- Upper body of a telescopic leg: holds the bush that guides the sliding rod, in line with the drive below.
- Datum: lower end face, which meets a housing 36 mm in diameter.
- Drive's spigot: Ø31.97, reaches 24.5 mm in; three M2.5 threads, 120° apart, 4 mm above the datum.
- Bush carrier: enters from below, Ø26.97 for 12.5 mm up to a shoulder at 116 mm, then a 25.9 mm nose that ends at 118 mm. It is glued in.
- Inside, a ring magnet of 20 mm travels past magnetic switches. Their board is 8 mm wide, with its outer face 12 mm from the axis and its parts beyond that.
- End stops hit the bush carrier with 250 N, upward or downward.
- Screw heads must not stick out.
- Laboratory air. 900 a year.

The rod runs true only if the bush lines up with the spigot, so the 32 mm socket and the 27 mm seat are bored in one chucking. I turn it from aluminium tube, which leaves the magnet's field alone; a steel one would draw it outward through the switches and shift the points where they trip.

At the socket the wall is 2 mm, enough to sink the M2.5 countersunk heads 0.2 mm below the surface. Above the spigot the bore narrows to 27.4 mm, which still clears the board, and the outside follows from 36 to 31 mm in an S-shaped step. The wall there is 1.8 mm.

At the top a lip, 2 mm long and 26 mm in bore, stops the bush carrier and takes the upward blows. Downward ones load the glue: 250 N over π × 27 × 12.5 mm is about 0.24 MPa. The tube is nickel plated.

The model, in build123d:

```python
"""Guide tube, upright. Its lower end face, the datum, lies at z = 106."""

from build123d import *

CLEAR = {2: 2.4, 2.5: 2.9, 3: 3.4, 4: 4.5, 6: 6.6}
SUNK_HEAD = 5.6  # ISO 10642 M2.5
SINK = 0.2  # a countersunk head lies so far under the face
STRUT_D, TUBE_D, SEAM = 36, 31, 0.3
HOUSING_TOP = 106
STEP_FROM = 145.2
STEP_TO = 149.5
STEP_R = 4
TUBE_TOP = 224
TUBE_EDGE = 0.8
TUBE_SCREW_Z = 110
TUBE_SCREW_ANGLES = (30, 150, 270)
TUBE_SOCKET, TUBE_SOCKET_TO, TUBE_BORE, TUBE_SEAT, TUBE_LIP, TUBE_LIP_L = 32, 138, 27.4, 27, 26, 2
GUIDE_L = 18.5
GUIDE_NOSE_L = 4
UP, DOWN = (Align.CENTER, Align.CENTER, Align.MIN), (Align.CENTER, Align.CENTER, Align.MAX)


def bore(d, depth):
    Cylinder(d / 2, depth, align=DOWN, mode=Mode.SUBTRACT)


def countersunk(depth):
    bore(CLEAR[2.5], depth)
    with Locations((0, 0, -SUNK_HEAD / 2 - SINK)):
        Cone(0, 4, 4, align=UP, mode=Mode.SUBTRACT)


def radial(r, z, angles):
    """Places on a round wall, their z pointing outward."""
    return [Rot(0, 0, a) * Pos(r, 0, z) * Rot(0, 90, 0) for a in angles]


def section(points, rounds=(), radius=0):
    """Half the section of a turned piece from (diameter, z) points; the corners in rounds take the radius."""
    with BuildSketch(Plane.XZ) as half:
        Polygon(*[(d / 2, z) for d, z in points], align=None)
        if rounds:
            fillet([half.vertices().sort_by_distance((d / 2, z, 0))[0] for d, z in rounds], radius)
    return half.sketch


GUIDE_Z = TUBE_TOP - GUIDE_L
TUBE_STEP = [(STRUT_D, STEP_FROM), (TUBE_D, STEP_TO)]
TUBE_OUTSIDE = [(STRUT_D - 2 * SEAM, HOUSING_TOP), (STRUT_D, HOUSING_TOP + SEAM), *TUBE_STEP, (TUBE_D, TUBE_TOP - TUBE_EDGE), (TUBE_D - 2 * TUBE_EDGE, TUBE_TOP)]
TUBE_INSIDE = [(TUBE_SOCKET + 2 * SEAM, HOUSING_TOP), (TUBE_SOCKET, HOUSING_TOP + SEAM), (TUBE_SOCKET, TUBE_SOCKET_TO), (TUBE_BORE, TUBE_SOCKET_TO + 4), (TUBE_BORE, GUIDE_Z + GUIDE_NOSE_L - 1),
               (TUBE_SEAT, GUIDE_Z + GUIDE_NOSE_L), (TUBE_SEAT, TUBE_TOP - TUBE_LIP_L), (TUBE_LIP, TUBE_TOP - TUBE_LIP_L), (TUBE_LIP, TUBE_TOP - SEAM), (TUBE_LIP + 2 * SEAM, TUBE_TOP)]

half = section(TUBE_OUTSIDE + TUBE_INSIDE[::-1], TUBE_STEP, STEP_R)
with BuildPart() as tube:
    revolve(half, Axis.Z)
    with Locations(*radial(STRUT_D / 2, TUBE_SCREW_Z, TUBE_SCREW_ANGLES)):
        countersunk(STRUT_D / 4)

result = tube.part
```
